The extending part of a telescopic leg is an aluminium tube 30 mm across with a 26 mm bore. Its lower end needs a ball for a tilting mud foot. The ball is 24 mm and its socket 24.4 mm, both centred 26 mm below the tube's end, with a 5 mm cross pin through the centre. The foot swivels 26 degrees across the pin, and a notch in it, about 17 mm wide, clears the neck. The part must also stop the tube from vanishing upward into a collar whose ribs leave a 30.3 mm passage. It carries 600 N down and 300 N when the foot is pulled from mud. Make 4,000 a year.

Anything fitted round the outside of the tube would shorten its travel into the collar, so this stem goes inside. A 25.7 mm plug, 20 mm long, is bonded in the 26 mm bore. It is hollow, with walls of about 3 mm.

Under the tube's end a flange widens from 30 to 36 mm. It cannot pass the collar's ribs, so it ends the inward travel.

The 15 mm neck clears the foot's notch and is cored by an 8 mm hole. Inside the ball a 4 mm web carries the cross pin in a 6 mm eye, flared at 30 degrees to both sides so that the foot can swivel. The ball itself takes the 600 N.

Glass-filled nylon suits mud and water. The mould splits along the axis, which releases the ball's side pockets, and a slide forms the hollow of the plug.

The part in OpenSCAD (millimetres):

```openscad
// Plug stem.

$fn = 96;

BOND = 0.3;
BALL_D = 24;
BALL_Z = 24;
BALL_FLATS = 19;
NECK_D = 15;
LEG_Z = 50;
BALL_WEB = 4;
BALL_EYE = 6;
BALL_FLARE = 30;
PLUG_L = 20;
INNER_D = 30;
INNER_WALL = 2;

// A ball about the origin, pinned along y; top: the outline [r, z] above its neck, from outside to inside.
module ball_stem(top) {
    difference() {
        union() {
            stem(top);
            ball();
        }
        core();
    }
}

module stem(top) {
    rotate_extrude()
        polygon(concat(
            [[0, 0], [NECK_D / 2, 0], [NECK_D / 2, 20]],
            top,
            [[4.2, top[len(top) - 1][1]], [4, 10], [0, 10]]
        ));
}

module ball() {
    difference() {
        intersection() {
            sphere(d = BALL_D);
            cube([BALL_D, BALL_FLATS, BALL_D], center = true);
        }
        translate([0, 0, 10])
            cylinder(r = 4, h = BALL_D);
    }
}

module core() {
    web = BALL_WEB / 2;
    flare = BALL_EYE / 2 + web * tan(BALL_FLARE);
    rotate([-90, 0, 0])
        rotate_extrude()
            polygon([
                [0, -web - 8], [7.5, -web - 8], [7.2, -web], [flare, -web], [BALL_EYE / 2, 0],
                [flare, web], [7.2, web], [7.5, web + 8], [0, web + 8]
            ]);
}

z = LEG_Z - BALL_Z;
plug = (INNER_D - BOND) / 2 - INNER_WALL;

ball_stem([
    [INNER_D / 2 + 3, z - 3],
    [INNER_D / 2 + 3, z - 0.8],
    [INNER_D / 2, z],
    [plug, z],
    [plug, z + PLUG_L - 1],
    [plug - 0.6, z + PLUG_L],
    [plug - 3, z + PLUG_L],
    [plug - 3.4, z],
    [4.6, z - 2]
]);
```
